The middle phase of a three-phase busway runs straight from its last joint in the duct to a cable lug in the tap box. We want the conductor for it, at 800 A and no more than 55 K of rise.

Everything is in mm from the box wall's outer face.

- Duct end: it stops 286 out. Over the last 36, splice plates 80 high press on both faces, and the bar opposite is 6.35 thick.
- At the wall, and for 50 into the box, it stands in an insulating slot of 9 x 83, wearing a sleeve 1 thick.
- Box end: the lug's seat for this conductor runs from 184 to 260 inside. Two M12 bolts pass at 200, 44.45 apart in height. The lug's cable screws, 20 across, come out through that same seat at 243 and stand 7 proud.

The cables weigh 100 N. One per unit makes 1,000 a year.

Nothing lies in the way between joint and lug, so this is a straight length of round-edged bar, sawn, drilled and tinned.

The section is 6.35 x 80. It matches the bar across the joint, fills the height of the splice plates and passes the slot with its sleeve on. With 500 mm² it runs at 800 / 500 = 1.6 A/mm². Aluminium 6101-T6 is a conductor grade, and loses 800² x 0.08 mΩ = 51 W a metre when hot.

The one real choice is where it ends in the box. Carried on to the lug's mouth, it would cover the cable screws. It therefore stops at 224, 9 short of their edge and 24 beyond the bolts' centres. The whole piece is 510 long.

Two 14.3 mm holes, 44.45 apart, take the M12 bolts. Tin keeps oxide off the contact faces at both ends.

The part in OpenSCAD (millimetres):

```openscad
// Middle terminal.

$fn = 96;

NEAR_JOINT = 310;
BAR_T = 6.35;  // 500 mm2 of aluminium, 1.6 A/mm2
BAR_H = 80;
BAR_R = 3;
BAR_SETBACK = 24;  // bar ends from the joint bolt
MIDDLE_MOUTH = -260;
MIDDLE_END = -224;  // short of the middle lug's set screws
NEMA_PITCH = 44.45;  // NEMA two-hole pad
NEMA_HOLE = 14.3;
LUG_BOLT_Y = 60;  // from the lug's mouth
SIDES = [-1, 1];

TERMINAL_START = NEAR_JOINT - BAR_SETBACK;

module bar_section() {
    offset(r = BAR_R)
        square([BAR_T - 2 * BAR_R, BAR_H - 2 * BAR_R], center = true);
}

// Holes across the bar for a lug whose mouth is at y = end.
module nema_holes(end) {
    for (s = SIDES)
        translate([0, end + LUG_BOLT_Y, s * NEMA_PITCH / 2])
            rotate([90, 0, 90])
                cylinder(d = NEMA_HOLE, h = 2 * BAR_T, center = true);
}

difference() {
    translate([0, TERMINAL_START, 0])
        rotate([90, 0, 0])
            linear_extrude(TERMINAL_START - MIDDLE_END)
                bar_section();
    nema_holes(MIDDLE_MOUTH);
}
```
